A robot's top has a fixed front panel and a removable steel rear lid. This part is joined under the lid's front edge and holds up the panel's rear edge. In mm: f forward from the lid's front face, y from the centreline.

- The lid's flat underside begins at f −2.4, behind a bend.
- A plastic carrier under the panel is to be supported. Its underside is level with the lid's, f 0.5 to 30.5, |y| up to 98.
- Hand load: 80 N, possibly all at one point of support.
- Keep clear of a camera from f 7.7 at |y| below 13; a lamp from f 17.8 at y 46 to 66; and 4.8 mm bosses at f 3, y 24 and 82, and at f 3.5 and 16, y −27 and −79.
- The lid is tipped up 5° at its rear, drawn 18 aft, then lifted; the panel's edge is at f 0.4.
- Dry indoor use, 150 a year.

The obstacles leave three places for support, so the ledge is a strip with three fingers, each 38 mm wide. The outer two reach 16.5 mm forward and stop 1.3 mm short of the lamp. The middle one stops at 6.5 mm, short of the camera. All three clear the panel's edge once the lid has moved 18 mm.

The thickness follows from the hand load at the tip of an outer finger. The ledge hangs from its spot welds, so the lever runs to them. With two welds behind each finger, in a row at f −8, it is 24.5 mm, and 38 × 1.5²/6 = 14.25 mm³, so 80 N gives 138 MPa. DC01 yields at 140 MPa or more, so 1.5 mm just holds, and the row must lie no further back. In 1.2 mm sheet the same load gives 215 MPa, which is too much.

A flat laser-cut blank is enough, since carrier and lid share one level. The strip behind the fingers, 144 mm wide and 15.5 mm deep, gives room for spot welds to the lid. Corners are rounded to 2 mm.

CAD program (CadQuery, mm):

```python
"""Panel ledge. Spot-welded under the lid's front edge. The board carrier, and with it the front panel's rear edge, rests on its three fingers.
Forward is -x, and the lid's front face (f 0) lies at x = -29.5. The top face, z = 1.5, meets lid and carrier."""

import cadquery as cq

T_BASE = 1.5  # sheet thickness
RIB_X = -29.5  # the lid's front face
SLOT_Y = 53
LEDGE_BACK, LEDGE_FINGER, LEDGE_TIPS = -14, 38, [(-46, -SLOT_Y), (-36, 0), (-46, SLOT_Y)]  # its fingers reach under the front panel

ledge = cq.Workplane("XY", origin=(RIB_X, 0, 0)).box(
    LEDGE_BACK - RIB_X, 2 * SLOT_Y + LEDGE_FINGER, T_BASE, centered=(False, True, False)
)
for x, y in LEDGE_TIPS:
    finger = cq.Workplane("XY", origin=(x, y, 0)).box(
        LEDGE_BACK - x, LEDGE_FINGER, T_BASE, centered=(False, True, False)
    )
    ledge = ledge.union(finger)
ledge = ledge.edges("|Z").fillet(2)

result = ledge
```
